This block carries an adjustable end stop on the rear face of a swivel drive. Datum: swivel axis at that face; x sideways, y up, z rearward.
- It clamps to a circular T-slot whose neck spans radii 21.2 to 28.8. A sliding nut with an M5 thread at radius 25 has a tongue, 21.35 to 28.65, standing 1 mm proud. Its screw is M5 x 25.
- An M10 stop screw stands upright at x = 29, z = 9.5, its buffer face at y = 10. A lever arm, z = 3.5 to 15.5, whose tip sweeps a radius of 34.1, strikes it from below with 230 N (6.7 N m about the axis).
- The lever's hub sweeps a radius of 18.6.
- The block must slide 32 degrees toward the top while a mirrored block does the same from the other side. They must not meet.
- Stay inside radius 52.

1,200 a year.

The stop must hold by friction wherever it is clamped. An M5 screw at 4.5 N m pulls about 4,500 N; with friction of 0.15 at 25 mm radius the foot alone resists 17 N m against 6.7. One screw is enough, 42 degrees above the x axis, which leaves 2.8 mm of metal beside the M10 thread.

I mill the block from 7075, for strong threads. It is 16 mm wide, and the M10 thread is 9 mm long, from y = 12.5 to 21.5. The underside at 12.5 stays 2.5 mm behind the buffer's face, so the lever can press the buffer in without touching the block. A thin skirt outside comes down to 8.5.

The foot has a curved groove 1.5 mm deep that takes the nut's tongue and keeps the block square to the track. The inner face is cut to radius 19.3, 0.7 mm off the lever's hub. The upper end face lies at 53 degrees, so after a 32 degree move it stops 5 degrees short of the centre line.

The part in CadQuery (millimetres):

```python
"""Far stop holder."""

from math import cos, radians, sin, tan
import cadquery as cq

DRUM_CLEAR = 5.3
STOP_R = 29
STOP_Z = 9.5
STOP_D = 10
HOLDER_LOW, HOLDER_TOP, HOLDER_W, HOLDER_OUT, HOLDER_CROWN = 8.5, 21.5, 16, 36, 1.1
HOLDER_IN, HOLDER_END, FOOT_OUT = 19.3, 53, 33
HOLDER_RELIEF, HOLDER_SKIRT = 12.5, 34.4  # inside its skirt the holder stands back from the lever
TRACK_R = 25
TRACK_NECK = 7.6
CLAMP_ANGLE = 42


def polar(r, angle):
    return r * cos(radians(angle)), r * sin(radians(angle))


CLAMP = polar(TRACK_R, CLAMP_ANGLE)
HOLDER_FRONT, HOLDER_BACK = STOP_Z - HOLDER_W / 2, STOP_Z + HOLDER_W / 2


def holder_outline(out, z):
    """The far holder seen along the axis, as far out as given."""
    slope = tan(radians(HOLDER_END))
    return (
        cq.Workplane("XY", origin=(0, 0, z))
        .polyline([(HOLDER_LOW / slope, HOLDER_LOW), (out, HOLDER_LOW), (out, HOLDER_TOP), (HOLDER_TOP / slope, HOLDER_TOP)])
        .close()
    )


# the crowned outer face
crown = (
    cq.Workplane("XZ", origin=(0, HOLDER_TOP, 0))
    .moveTo(HOLDER_OUT, HOLDER_FRONT)
    .threePointArc((HOLDER_OUT + HOLDER_CROWN, STOP_Z), (HOLDER_OUT, HOLDER_BACK))
    .close()
    .extrude(HOLDER_TOP - HOLDER_LOW)
)

# for the nut's tongue
groove = (
    cq.Workplane("XY")
    .circle(TRACK_R + TRACK_NECK / 2)
    .circle(TRACK_R - TRACK_NECK / 2)
    .extrude(HOLDER_FRONT)
)

holder = (
    holder_outline(HOLDER_OUT, HOLDER_FRONT).extrude(HOLDER_W)
    .union(crown)
    .union(holder_outline(FOOT_OUT, 0).extrude(HOLDER_FRONT))
    .cut(cq.Workplane("XY").circle(HOLDER_IN).extrude(HOLDER_BACK))
    .cut(groove)
    .cut(cq.Workplane("XY").box(HOLDER_SKIRT, HOLDER_RELIEF, HOLDER_BACK, centered=False))
    .cut(cq.Workplane("XY").center(*CLAMP).circle(DRUM_CLEAR / 2).extrude(HOLDER_BACK))
    .cut(cq.Workplane("XZ", origin=(STOP_R, HOLDER_TOP, STOP_Z)).circle(STOP_D / 2).extrude(HOLDER_TOP))
)

result = holder
```
